The front bearing of our servo motor locates the shaft, so its outer ring must not move in its seat. Please design what holds it there.

Take the ring's free face as z = 0, with the motor's inside toward -z. The bearing is a 6204, 47 outside. Its outer ring stands 0.2 proud of the aluminium hub around it. The hub has four M4 threads, 10 deep, on a 59 circle. Its machined face is 56 across, with a boss of 8 round each thread, and the space round it is turned clear out to 72 across. The shaft's collar, 26 across, turns in the middle. The winding begins at z = -7.5, and the screw heads, 2.2 high, must fit in front of it too. Thrust on the shaft reaches 150 N inward. The place is dry, at about 100 °C. We need 3,000 a year.

A flat ring does this, laser-cut from S355 and zinc-plated. Nothing in its shape needs a tool of its own.

The ring is 71 across. It overhangs the hub's face and bosses, which reach 67 across, and stays within the 72 that is turned clear. Its 41 bore laps the bearing's outer ring by 3 mm all round and passes the 26 collar with 7.5 to spare.

Because the bearing stands 0.2 proud, the plate meets it before the hub, and the screws' force goes into the ring. Four M4 at 1.5 N m give about 1,500 / (0.2 x 4) = 1,900 N each, far above the 150 N of thrust.

With 4 mm of plate and 2.2 of screw head, the stack ends at z = -6.2, which is 1.3 short of the winding. The holes are 4.5 and only pass the screws, since the bearing is centred by its seat.

The model, in FreeCAD:

```python
"""Bearing retainer. Clamps the front bearing's outer ring against its shoulder.
Drawn from z = 0 to 4: the face at z = 4 lies on the bearing, at the brief's z = 0."""

import math
import FreeCAD as App
import Part
from FreeCAD import Vector

RETAINER_D, RETAINER_BORE, RETAINER_T, RETAINER_PCD, RETAINER_HOLE = 71, 41, 4, 59, 4.5


def polar(r, degrees):
    return r * math.cos(math.radians(degrees)), r * math.sin(math.radians(degrees))


RETAINER_PLACES = [polar(RETAINER_PCD / 2, a) for a in range(45, 360, 90)]

retainer = Part.makeCylinder(RETAINER_D / 2, RETAINER_T)
bore = Part.makeCylinder(RETAINER_BORE / 2, RETAINER_T)
holes = [Part.makeCylinder(RETAINER_HOLE / 2, RETAINER_T, Vector(x, y, 0)) for x, y in RETAINER_PLACES]

result = retainer.cut([bore] + holes)
Part.show(result)
```
